This part closes the top of a robot stand and gives the arm a flat seat 600 mm above the floor; below it stands a pipe 324 mm outside with a 6 mm wall, centred on the arm's turning axis. The arm's iron base bears on it and is held by four M16 screws on a 300 mm square, which reach 16 mm below the seat, while the base's hollow middle, 288 mm across, holds leads down to 4 mm above the seat and may collect water that should run off into the pipe. Starts and stops tilt the base with about 1,500 N·m; 3,000 a year are wanted.

A 380 mm square of S235 plate puts 40 mm of metal outside each bolt's centre. It is laser cut and welded to the pipe. Welding pulls a plate out of true, so facing and tapping come afterwards, and the iron base then lies flat without being strained by its screws.

The finished thickness is 16 mm, which gives the M16 threads a full diameter of engagement. Tilt is worst along a diagonal, where it pulls one bolt with 1,500 / 0.424 = 3.5 kN. The bolt stands 50 mm outside the pipe's skin, so a 100 mm wide strip of plate sees about 41 MPa.

Nothing bears on the middle. A 120 mm square is left unfaced there and stands 2 mm proud, still 2 mm below the leads. Four 6.5 mm holes beside it, on a 150 mm square, drain the hollow into the pipe. They open in the faced surface, still inside the hollow and the pipe. Holes in the raised square would leave the last 2 mm of water, about 0.1 litre, standing round it and against the bare joint under the base.

The model, in CadQuery:

```python
"""Pedestal top. It is faced and tapped after welding, so that the iron base lies flat.

z = 0 is the underside, which lies on the pipe; the seat is at z = 16.
"""

import cadquery as cq

STOCK = 2  # left on the plate for facing after welding

BASE_BOLTS = [(-150, -150), (-150, 150), (150, -150), (150, 150)]
PLATE_T = 16
TOP_SIDE = 380
TOP_TAPS = 16  # robot bolts
TOP_ISLAND = 120  # left unfaced under the hollow base
TOP_DRAINS = 6.5  # beside the island, in the faced surface, where the water stands

top = (
    cq.Workplane("XY")
    .box(TOP_SIDE, TOP_SIDE, PLATE_T, centered=(True, True, False))
    .edges("|Z")
    .fillet(3)
)

# drain holes and robot bolts
top = (
    top.faces(">Z")
    .workplane(origin=(0, 0, PLATE_T))
    .rarray(150, 150, 2, 2)
    .hole(TOP_DRAINS)
    .faces(">Z")
    .workplane(origin=(0, 0, PLATE_T))
    .pushPoints(BASE_BOLTS)
    .hole(TOP_TAPS)
)

result = (
    top.faces(">Z")
    .workplane(origin=(0, 0, PLATE_T))
    .rect(TOP_ISLAND, TOP_ISLAND)
    .extrude(STOCK)
)
```
